What we need is the top of an outrunner's rotor: it joins the magnet ring to the shaft and drives the propeller. Heights are in mm above the motor's mounting face.

- Shaft: 5.03 diameter from height 15 to 18.5, with a collar below that.
- Steel ring: 33 outside, 30.6 bore, top at 15.6.
- 14 magnets, bonded inside the ring from height 7 to 14, each 19.5 degrees of arc and 1.1 thick. They must be evenly spaced while the glue sets.
- Stator: 28 across, top at 14, with windings up to 15.8 outside a radius of 8.
- Propeller: plastic hub, 14 wide, its underside at height 19.3, clamped down by a nut. It must not slip.

Torque peaks at 0.3 N m, speed at 21,500 rpm. The windings need cooling air from above. Keep it light and well centred; 8,000 a year.

I turn the cap from 7075-T6, so bore, ring spigot and propeller seat share one axis, and then mill the openings.

The hub is bored 5.00 mm for a press on the shaft. A 30.65 mm spigot presses into the ring by 0.05 mm, and the rim stops on the ring's top face.

Below the spigot hang 14 teeth, 2 mm long. Each gap is 19.9 degrees wide, so a magnet pushed up between two teeth sits within 0.05 mm of its place and needs no jig. The teeth are 28.8 mm across inside and clear the stator by 0.4 mm.

Three spokes, 4.5 mm wide, leave three large windows for the air. At 0.3 N m each spoke carries 0.3 / 0.0142 / 3 = 7 N at its outer end, which is little. Their underside is at height 16.4, 0.6 mm above the windings.

The propeller's seat is a raised face 13 mm across, with ten radial grooves 0.3 mm deep. The nut presses the plastic into them, so the grip is not left to friction alone.

The model, in CadQuery:

```python
"""Bell cap."""

import math
import cadquery as cq

BELL_D = 33
RING_TOP = 15.6
RIM_TOP = 17.4
BELL_TOP = 19.3
RING_BORE, SPIGOT_BORE, SPOKE_LOW, HUB_LOW, HUB_D, SEAT_D = 30.6, 28.8, 16.4, 15, 9, 13  # the ring's 1.2 mm wall carries the magnets' flux at under 1.7 T
CAP_CROWN = [(BELL_D / 2, RIM_TOP - 0.4), (BELL_D / 2 - 0.8, RIM_TOP + 0.2), (SEAT_D / 2, BELL_TOP - 0.4)]
SPOKES, SPOKE_W, WINDOW_IN, WINDOW_OUT, WINDOW_R = 3, 4.5, 7.5, 14.2, 3
GRIP_GROOVES, GRIP_DEPTH = 10, 0.3
STATOR_LOW = 7
STATOR_H = 7
POLES = 14
MAGNET_ARC = 19.5
STATOR_TOP = STATOR_LOW + STATOR_H
COMB_LOW, COMB_D, COMB_GAP = STATOR_TOP - 2, RING_BORE - 0.1, MAGNET_ARC + 0.4  # teeth on the cap pilot the ring and hold each magnet within 0.05 of its place
BEARING_BORE = 5
LEAD_IN = 0.3
RING_PRESS = 0.05


def polar(radius, angle):
    """The point (x, y) at a radius and an angle in radians."""
    return radius * math.cos(angle), radius * math.sin(angle)


def bell_window():
    """One of the cap's openings, about +x."""
    inner, outer = [math.pi / SPOKES - math.asin(SPOKE_W / 2 / r) for r in (WINDOW_IN, WINDOW_OUT)]
    return (
        cq.Workplane("XY")
        .moveTo(*polar(WINDOW_IN, -inner))
        .threePointArc((WINDOW_IN, 0), polar(WINDOW_IN, inner))
        .lineTo(*polar(WINDOW_OUT, outer))
        .threePointArc((WINDOW_OUT, 0), polar(WINDOW_OUT, -outer))
        .close()
        .extrude(BELL_TOP)
        .edges("|Z")
        .fillet(WINDOW_R)
    )


bore, comb, spigot, rim = BEARING_BORE / 2, COMB_D / 2, (RING_BORE + RING_PRESS) / 2, BELL_D / 2
cap = (
    cq.Workplane("XZ")
    .polyline([(bore + LEAD_IN, HUB_LOW), (HUB_D / 2, HUB_LOW), (HUB_D / 2, SPOKE_LOW), (SPIGOT_BORE / 2, SPOKE_LOW), (SPIGOT_BORE / 2, COMB_LOW),
               (comb - LEAD_IN, COMB_LOW), (comb, COMB_LOW + LEAD_IN), (comb, STATOR_TOP), (spigot, STATOR_TOP + LEAD_IN), (spigot, RING_TOP), (rim, RING_TOP),
               *CAP_CROWN, (SEAT_D / 2, BELL_TOP), (bore, BELL_TOP), (bore, HUB_LOW + LEAD_IN)])
    .close()
    .revolve(360, (0, 0, 0), (0, 1, 0))
)

window = bell_window()
for k in range(SPOKES):
    cap = cap.cut(window.rotate((0, 0, 0), (0, 0, 1), (2 * k + 1) * 180 / SPOKES))

# a seat for each magnet
half_gap = math.radians(COMB_GAP / 2)
seat = (
    cq.Workplane("XY")
    .polyline([polar(r, way * half_gap) for r, way in ((WINDOW_IN, -1), (BELL_D, -1), (BELL_D, 1), (WINDOW_IN, 1))])
    .close()
    .extrude(STATOR_TOP)
)
for k in range(POLES):
    cap = cap.cut(seat.rotate((0, 0, 0), (0, 0, 1), 360 * k / POLES))

# the serrated seat bites into the propeller's hub
groove = (
    cq.Workplane("XZ")
    .polyline([(0, BELL_TOP - GRIP_DEPTH), (GRIP_DEPTH, BELL_TOP), (-GRIP_DEPTH, BELL_TOP)])
    .close()
    .extrude(SEAT_D, both=True)
)
for k in range(GRIP_GROOVES // 2):
    cap = cap.cut(groove.rotate((0, 0, 0), (0, 0, 1), 360 * k / GRIP_GROOVES))

result = cap
```
